At the end of a drone's front arm a motor hangs underneath, and this piece closes the top. It also helps clamp the arm, shows the lamp's light and houses the radio antenna. Datum: where the motor's axis crosses the arm's, x outward, z up.

The arm is a 24 mm tube ending at x -5. The motor mount meets you at z 0 as far as x 17; from there the joint falls to z -25 at x 30 and runs on level. The mount has M2.5 threads at x -26 and -11, y ±15.6. The lamp's lens is 12 wide, stands from z -18 to 11 and starts at x 32.8. The antenna, 10 x 4 x 70, stands upright at x 21, from z 15 to 85, and must radiate freely.

Full thrust is 40 N up the motor's axis. The tip stands in rain. 40,000 a year.

The antenna rules out metal and carbon fibre, and the clamp wants stiffness, so I mould the cover in 30 % glass-filled nylon.

A half bore of 24 mm lies over the tube from x -37 to -5. The joint face there stands 0.3 mm clear of the mount, so the four screws squeeze the tube before the halves meet. With 40 N at x 0, the tube's end takes about 40 x 37 / 32 = 46 N, little for a clamp 32 mm long. The screw heads sit on solid pads at z 3.3. The gap runs on to x 6 and so opens into the housing, which starts at x 3; a bead of sealant along the whole joint keeps the rain out.

Above, the housing narrows into a slim fin that ends at z 87. Its 1.8 mm walls leave the antenna room and offer little side area to the wind.

The mould parts along the stepped joint. The lamp's window faces outward, across the draw, so it takes one slide.

The part in CadQuery (millimetres):

```python
"""Front tip cover."""

from math import radians, cos, tan
import cadquery as cq

SHELL_WALL = 1.8
TUBE_D = 24
FLOOR_Z = -27
CLAMP_X = -37
CLAMP_SCREWS, CLAMP_SEAT = [(x, y) for x in (-26, -11) for y in (-15.6, 15.6)], 3.3
CLAMP_SLIT = 0.3
TIP_SEAM = [(-45, 0), (17, 0), (30, -25), (45, -25)]
FIN_TOP = 87
LENS_Z = (-18, 11)
LENS_HALF = 6


def slope(angle):
    return tan(radians(angle))


def rect(u0, u1, v0, v1, radius):
    return [(u0, v0, radius), (u1, v0, radius), (u1, v1, radius), (u0, v1, radius)]


def contour(corners, level, inset=0):
    """A closed wire through corners (u, v, radius), counterclockwise at that level, drawn in by inset."""
    points, bends = [cq.Vector(u, v, level) for u, v, _ in corners], []
    for k, point in enumerate(points):
        a = (point - points[k - 1]).normalized()
        b = (points[(k + 1) % len(points)] - point).normalized()
        turn = a.getAngle(b)
        corner = point + cq.Vector(0, 0, 1).cross(a + b) * (inset / (1 + a.dot(b)))
        radius = max(corners[k][2] - inset, 0.3)
        run = radius * tan(turn / 2)
        middle = corner + (b - a).normalized() * (radius * (1 / cos(turn / 2) - 1))
        bends.append((corner - a * run, middle, corner + b * run))
    edges = []
    for bend, following in zip(bends, [*bends[1:], bends[0]]):
        edges.append(cq.Edge.makeThreePointArc(*bend))
        edges.append(cq.Edge.makeLine(bend[-1], following[0]))
    return cq.Wire.assembleEdges(edges)


def blend(*sections):
    """A ruled loft through sections (corners, level) or (corners, level, inset)."""
    return cq.Workplane(obj=cq.Solid.makeLoft([contour(*section) for section in sections], True))


def at_screws(body):
    return cq.Workplane("XY").pushPoints(CLAMP_SCREWS).eachpoint(lambda loc: body.val().moved(loc))


def tip_plan(start, end=35, half=16.4, nose=10.5, corner=2):
    """The outline of a tip housing, which narrows toward its lamp."""
    shoulder = max(14, (start + end) / 2 - 4) if half < 15 else 14
    return [(start, -half, corner), (shoulder, -half, 8), (end, -nose, 3.5), (end, nose, 3.5), (shoulder, half, 8), (start, half, corner)]


def above_tip_seam():
    return cq.Workplane("XZ").polyline([*TIP_SEAM, (45, 100), (-45, 100)]).close().extrude(40, both=True)


def tip_cover(sections, room):
    """The upper half of the tube clamp, with the lamp's window and the housing of the antenna."""
    clamp = (
        cq.Workplane("YZ", origin=(CLAMP_X, 0, 0))
        .polyline([(-16, 0), (16, 0), (15, 9), (7, 16), (-7, 16), (-15, 9)])
        .close()
        .extrude(8 - CLAMP_X)
    )
    clamp = clamp.edges("|X").edges(">>Z[1]").fillet(6)
    clamp = clamp.edges("|X").edges(">Z").fillet(3)

    boss = rect(-4, 4, -3.8, 3.8, 2)
    bosses = at_screws(blend((boss, 0), (boss, 11, 11 * slope(1.5))))

    end_draft = (
        cq.Workplane("XZ")
        .polyline([(CLAMP_X - 1, 0), (CLAMP_X, 0), (CLAMP_X + 0.3, 17), (CLAMP_X - 1, 17)])
        .close()
        .extrude(20, both=True)
    )
    tube = cq.Workplane("YZ", origin=(CLAMP_X - 1, 0, 0)).circle(TUBE_D / 2).extrude(8 - CLAMP_X)
    slit = (
        cq.Workplane("XY")
        .box(7 - CLAMP_X, 42, CLAMP_SLIT + 1, centered=(False, True, False))
        .translate((CLAMP_X - 1, 0, -1))
    )
    recess = rect(CLAMP_X + 4, -3, -4.5, 4.5, 2)
    screw = (
        cq.Workplane("XZ")
        .polyline([(0, -1), (1.35, -1), (1.45, CLAMP_SEAT), (2.4, CLAMP_SEAT), (2.6, 17), (0, 17)])
        .close()
        .revolve(360, (0, 0, 0), (0, 1, 0))
    )
    window = (
        cq.Workplane("YZ", origin=(31, 0, 0))
        .center(0, sum(LENS_Z) / 2)
        .rect(2 * LENS_HALF, LENS_Z[1] - LENS_Z[0])
        .extrude(5)
        .edges("|X")
        .fillet(2)
    )

    return (
        blend((tip_plan(3), FLOOR_Z), (tip_plan(3), 16, 0.45), *sections)
        .union(clamp)
        .union(bosses)
        .intersect(above_tip_seam())
        .cut(end_draft)
        .cut(blend((tip_plan(3), FLOOR_Z, SHELL_WALL), (tip_plan(3), 15.5, SHELL_WALL + 0.45), *room))
        .cut(tube)
        .cut(slit)
        .cut(blend((recess, 14.4, 1.7 * slope(10)), (recess, 16.1)))
        .cut(at_screws(screw))
        .cut(window)
    )


waist, top = tip_plan(9, 33.5, 13.5, 9.5, 4), tip_plan(13.5, 31, 9, 7.5, 4)

result = tip_cover(
    [(waist, 25), (top, FIN_TOP - 1.2), (top, FIN_TOP, 1.2)],
    [(waist, 24.5, SHELL_WALL), (top, FIN_TOP - SHELL_WALL, SHELL_WALL)],
)
```
